- Closes the belt side of a robot's shoulder and keeps fingers off the belt.
- Datum: points are (x, z) from the robot's base axis and bench; y points inward, mm.
- Seat: machined face at y −62. Its edge wraps tightly round circles (x, z, radius) (90, 277, 63), (−30, 270, 34), (−40, 184, 11), (78, 186, 13), and round a second group, (88, 274, 48), (−58, 243, 53.5).
- Six M3 threads, 7 deep: (−72, 286), (64, 326), (144, 291), (107.5, 212.5), (74, 181), (−42, 181.5).
- Inside: motor shaft at (−58, 243) to y −73. A 10 mm harness loops from (−2, 256) to (90, 277), its centre out to y −90.
- Load: a hand leaning on it.
- Indoors, wiped clean, in view. 400 a year for five years.

A visible shell with screw bosses, made 2,000 times in all, justifies a simple mould. I choose PC-ABS for its toughness and mould it in its final colour, 2.5 mm thick.

Only the harness and the motor shaft need much depth. The cover is therefore a low skirt, 12 mm high, with one long bulge that rises 40 mm from the seat. The bulge's inside lies at y −99.5, outside the harness's edge at about −95. A cover of full depth everywhere would be bulkier for no use.

Both shapes follow the edge of the seat and taper outward, so the mould opens in two halves without slides. Large edge radii stiffen the shell against a leaning hand.

The six screws sit in wells with a 3 mm floor. M3 × 8 screws then reach 5 mm into the casting and clamp plastic close to the seat, not across a tall hollow. Each well joins the wall beside it.

The model, in CadQuery:

```python
"""Shoulder cover."""

import math
import cadquery as cq

CLEARANCE = {2.5: 2.9, 3: 3.4, 4: 4.5, 5: 5.5, 6: 6.6, 8: 9}
COVER_WALL = 2.5
BOSS_R, BOSS_FLOOR = 5.5, 3  # screw bosses of the covers


def polar(radius, angle, about=(0, 0)):
    return about[0] + radius * math.cos(math.radians(angle)), about[1] + radius * math.sin(math.radians(angle))


J2_X = 90
J2_Z = 277
J2 = (J2_X, J2_Z)
BELT_TEETH, BELT_DRIVER, BELT_DRIVEN = 145, 40, 48
BELT_PITCH = 3


def pitch_radius(teeth):
    return teeth * BELT_PITCH / math.tau


def centres(teeth, driver, driven):
    free = BELT_PITCH * (teeth - (driver + driven) / 2)
    return (free + math.sqrt(free**2 - 8 * (pitch_radius(driven) - pitch_radius(driver)) ** 2)) / 4


SHOULDER_NEAR = -62
J2_BELT_ANGLE = 13
J2_MOTOR = polar(-centres(BELT_TEETH, BELT_DRIVER, BELT_DRIVEN), J2_BELT_ANGLE, J2)
SKIRT = [(*J2, 63), (-30, 270, 34), (-40, 184, 11), (78, 186, 13)]
BULGE = [(88, 274, 48), (*J2_MOTOR, 53.5)]
SKIRT_LEVELS = [(SHOULDER_NEAR, 0), (-74, 0.6, 7)]
BULGE_LEVELS = [(SHOULDER_NEAR, 0), (-94, 2, 18), (-102, 32, 30)]
SHOULDER_SCREWS = [(-72, 286), (64, 326), (144, 291), (107.5, 212.5), (74, 181), (-42, 181.5)]


def tangents(circles):
    """For each circle of an outline, the angles at which the outline reaches and leaves it."""
    leave = [
        math.degrees(math.atan2(b[1] - a[1], b[0] - a[0]) - math.acos((a[2] - b[2]) / math.dist(a[:2], b[:2])))
        for a, b in zip(circles, circles[1:] + circles[:1])
    ]
    return [(leave[k - 1], leave[k - 1] + (leave[k] - leave[k - 1]) % 360) for k in range(len(circles))]


def outline(circles, level, inset=0):
    """Lines and arcs drawn anticlockwise round a list of circles."""
    circles = [(x, z, r - inset) for x, z, r in circles]
    arcs = [
        [polar(r, angle, (x, z)) for angle in (a, (a + b) / 2, b)]
        for (x, z, r), (a, b) in zip(circles, tangents(circles))
    ]
    start, middle, end = arcs[0]
    path = cq.Workplane("XZ", origin=(0, level, 0)).moveTo(*start).threePointArc(middle, end)
    for start, middle, end in arcs[1:]:
        path = path.lineTo(*start).threePointArc(middle, end)
    return path.close().val()


def lofted(circles, levels):
    """An outline lofted through levels, each (level, inset) or (level, inset, radius of the edge there)."""
    body = cq.Solid.makeLoft([outline(circles, *level[:2]) for level in levels], True)
    for level, _, *radius in levels:
        if radius:
            edges = [e for e in body.Edges() if all(abs(e.positionAt(t).y - level) < 1e-4 for t in (0, 0.5, 1))]
            body = body.fillet(radius[0], edges)
    return cq.Workplane(obj=body)


def inside(levels, wall):
    """The levels of the room in a shell that is open at its first level and closed at its last."""
    way = math.copysign(1, levels[-1][0] - levels[0][0])
    slopes = [math.atan2(b[1] - a[1], way * (b[0] - a[0])) for a, b in zip(levels, levels[1:])] + [math.pi / 2]
    room = [(levels[0][0] - way, levels[0][1] + wall / math.cos(slopes[0]) - math.tan(slopes[0]))]
    for (level, inset, *radius), a, b in zip(levels[1:], slopes, slopes[1:]):
        mitre = wall / math.cos((b - a) / 2)
        room.append((
            level - way * mitre * math.sin((a + b) / 2),
            inset + mitre * math.cos((a + b) / 2),
            *[r - wall for r in radius],
        ))
    return room


def post(spot, radius, top, root, draft=1.5):
    """A round boss or core pin that widens from its top to its root."""
    height = top - root
    root_radius = radius + height * math.tan(math.radians(draft))
    return cq.Solid.makeCone(radius, root_radius, height, cq.Vector(spot[0], top, spot[1]), cq.Vector(0, -1, 0))


def rod(spot, d, start, end):
    return cq.Solid.makeCylinder(d / 2, start - end, cq.Vector(spot[0], start, spot[1]), cq.Vector(0, -1, 0))


def nearest(spot, circles):
    """How deep a spot lies in an outline, and the point of the outline nearest to it."""
    found = []
    for (x, z, r), (a, b) in zip(circles, tangents(circles)):
        dx, dz = spot[0] - x, spot[1] - z
        towards = a + (math.degrees(math.atan2(dz, dx)) - a) % 360
        for angle in (a, min(towards, b)):
            depth = r - dx * math.cos(math.radians(angle)) - dz * math.sin(math.radians(angle))
            found.append((depth, polar(depth, angle, spot)))
    return min(found)


# A cover's outside with its sunk screw seats
outer = lofted(SKIRT, SKIRT_LEVELS).union(lofted(BULGE, BULGE_LEVELS))
for spot in SHOULDER_SCREWS:
    outer = outer.cut(post(spot, BOSS_R - COVER_WALL + 0.1, SHOULDER_NEAR - BOSS_FLOOR, SHOULDER_NEAR - 45, 1))
    outer = outer.cut(rod(spot, CLEARANCE[3], SHOULDER_NEAR + 1, SHOULDER_NEAR - BOSS_FLOOR - 1))

# Its room with their bosses, which ribs tie to the wall
room = lofted(SKIRT, inside(SKIRT_LEVELS, COVER_WALL)).union(lofted(BULGE, inside(BULGE_LEVELS, COVER_WALL)))
for spot in SHOULDER_SCREWS:
    wall = max(nearest(spot, circles) for circles in (SKIRT, BULGE))[1]
    rib = 3
    room = room.cut(post(spot, BOSS_R + 0.2, SHOULDER_NEAR + 2, SHOULDER_NEAR - 45, 1))
    room = room.cut(lofted([(*spot, rib), (*wall, rib)], [(SHOULDER_NEAR + 2, 0), (SHOULDER_NEAR - 45, -0.6)]))

result = outer.cut(room)
```
